Fingers must not reach the nip between belt and sprockets from the side of a food conveyor's drive end, even with the guide rails off. One guard stands at each side (120 a year). Datum: the shaft's axis and the belt's centre plane.

- Belt edge at 152.4; sprocket teeth reach radius 73.4.
- The belt's hinge line wraps at radius 73.1 and leaves at the bottom, heading back upstream and 24° downward.
- The deck is 66.6 above the axis. The guide rail leaves room up to 74 above it.
- Two cross bars end at 156.6, with M8 threads, 120 upstream and 41.6 and 6.6 above the axis.
- The frame side has a vee reaching in to 159, 148 below the axis.
- The shaft, 30 at its thickest here, drops out downward while the guard stays. A 30 wide tongue comes and goes with it.
- Hosed daily.

A flat cheek of 2.7 mm stainless 304 is enough, since it only has to keep hands out. Bolted on the bars' ends, its inner face stands 4.2 mm from the belt's edge.

The outline follows the belt: a 75 mm nose round the axis, then a lower edge sloping at the belt's own 24°. It is cut off 138.4 mm below the axis, above the point of the side's vee. It reaches 195 mm upstream, about 120 mm past the teeth. The top stands 4 mm above the deck, so it guards without the rail and still fits under it.

A 36 mm slot, open at the bottom, lets the shaft drop with 3 mm each side. The tongue then closes the slot to 3 mm gaps. The whole shape is one laser-cut profile with two 9 mm holes and no bends.

CAD program (OpenSCAD, mm):

```openscad
// Head nip guard. It stands up beside the belt's edge, and stays on when the rails are off or the head shaft is dropped.
// The origin is on the shaft's axis, in the middle of the sheet, 157.95 from the belt's centre plane; x points downstream and z up.

$fn = 192;

CURVE_LEAD = 105;  // straight at each end of the curve section
DRIVE_LEN = 1095;
DRIVE_END = CURVE_LEAD + DRIVE_LEN;
HEAD_X = DRIVE_END - 90;
BELT_T = 13;
BELT_PITCH = 25.4;
HEAD_WRAP = 156;
TEETH = 18;
PITCH_R = round(10 * BELT_PITCH / 2 / sin(180 / TEETH)) / 10;
ABUTMENT_D = 30;
SHAFT_Z = BELT_T / 2 - PITCH_R;
SHEET_T = 2.7;
DRIVE_BEAD_Z = -215;
SPACER_ZS = [-25, -60];
DRIVE_SPACERS = [205, 605, 990];
NIP_R = 75;
NIP_CORNER_R = 4;
NIP_SHAFT_HOLE = ABUTMENT_D + 6;
// NIP_TOP is above the deck, so that the guard works with the rails off
NIP_LEN = 195;
NIP_TOP = 4;
NIP_BOTTOM = DRIVE_BEAD_Z + 10;
HEAD_NIP_SLOPE = 180 - HEAD_WRAP;
PLATE_CORNER_R = 12;
M8_HOLE = 9;

// A round-topped notch about the origin, open downward.
module notch(width, length = 60) {
    circle(d = width);
    translate([-width / 2, -length]) square([width, length]);
}

// A round nose about the shaft's axis, and a lower edge that follows the return run. It is drawn toward +x here, and mirrored below to reach upstream.
module nip_guard_outline(slope = 0) {
    top = NIP_TOP - SHAFT_Z;
    start = 180 - asin(top / NIP_R);
    end = 270 - slope;
    steps = 90;
    nose = [for (i = [0 : steps])
        let (a = start + (end - start) * i / steps)
        NIP_R * [cos(a), sin(a)]];
    under = nose[steps];
    polygon(concat(nose, [
        [NIP_LEN, under[1] - (NIP_LEN - under[0]) * tan(slope)],
        [NIP_LEN, top]
    ]));
}

// The room above the guard's bottom edge, with the plate's round lower corner.
module nip_guard_room() {
    bottom = NIP_BOTTOM - SHAFT_Z;
    hull() {
        translate([NIP_LEN - PLATE_CORNER_R, bottom + PLATE_CORNER_R]) circle(PLATE_CORNER_R);
        translate([-NIP_LEN, bottom]) square([NIP_LEN, NIP_R - bottom]);
        translate([-NIP_LEN, 0]) square([2 * NIP_LEN, NIP_R]);
    }
}

module head_nip_outline() {
    intersection() {
        offset(r = NIP_CORNER_R) offset(delta = -NIP_CORNER_R)
            difference() {
                mirror([1, 0]) nip_guard_outline(HEAD_NIP_SLOPE);
                notch(NIP_SHAFT_HOLE, 2 * NIP_R);
            }
        mirror([1, 0]) nip_guard_room();  // clear of the side's vee
    }
}

module guard() {
    rotate([90, 0, 0])
        linear_extrude(SHEET_T, center = true)
            difference() {
                head_nip_outline();
                for (z = SPACER_ZS)
                    translate([DRIVE_SPACERS[2] - HEAD_X, z - SHAFT_Z]) circle(d = M8_HOLE);
            }
}

guard();
```
